Design the cap that shuts the filling neck of a powder hopper on a 3D printer, to be screwed on and off by hand about once a job, at room temperature and with nylon dust on the thread. The neck is stainless steel, with an M100 × 2 outside thread that reaches from its rim to 12.4 mm below and a flat rim 92 to 97 mm across; a silicone ring, 2 mm thick, 84 mm inside and 101 mm outside, has to seal on that rim at 1.6 mm thickness and must not fall out when the cap is off. A door closes over it, which leaves a space 120 mm across and 17 mm high above the rim, and the hopper's wall lies 22 mm below the rim; 300 caps a year.

Acetal slides on a stainless thread without grease, and grease would hold the dust. At 300 a year the cap is turned from a slice of rod, which needs no mould.

The M100 × 2 thread is 10 mm long, five turns. Behind it lies an undercut 101 mm across and 4 mm deep. The silicone ring is pushed through the thread, whose crests stand at 97.8 mm, and springs out to 101 mm against the floor. The thread then keeps it in, with no glue. The other 2 mm of the undercut give the threading tool room to run out.

With the cap screwed down, its floor lies 1.6 mm above the rim, so the ring is squeezed by 0.4 mm.

The floor is 4 mm thick and the wall round the thread 5 mm, which makes the cap 110 mm across and 18 mm high. Its top stands 5.6 mm above the rim, well under the door. The upper edge is rounded by 2 mm for the hand.

The part in CadQuery (millimetres):

```python
"""Fill cap, closed end up. With the cap screwed down, the neck's rim lies at z = 22.4."""

import cadquery as cq

FILL_D = 100
CAP_THREAD = (10, 20)
CAP_FLOOR = 24

r, (low, high) = FILL_D / 2, CAP_THREAD

result = (
    cq.Workplane("XZ")
    .polyline([
        (0, CAP_FLOOR),
        (r + 0.5, CAP_FLOOR),
        (r + 0.5, high),
        (r, high),
        (r, low),
        (r + 5, low),
        (r + 5, CAP_FLOOR + 4),
        (0, CAP_FLOOR + 4),
    ])
    .close()
    .revolve(360, (0, 0, 0), (0, 1, 0))
    .faces(">Z")
    .edges()
    .fillet(2)
)
```
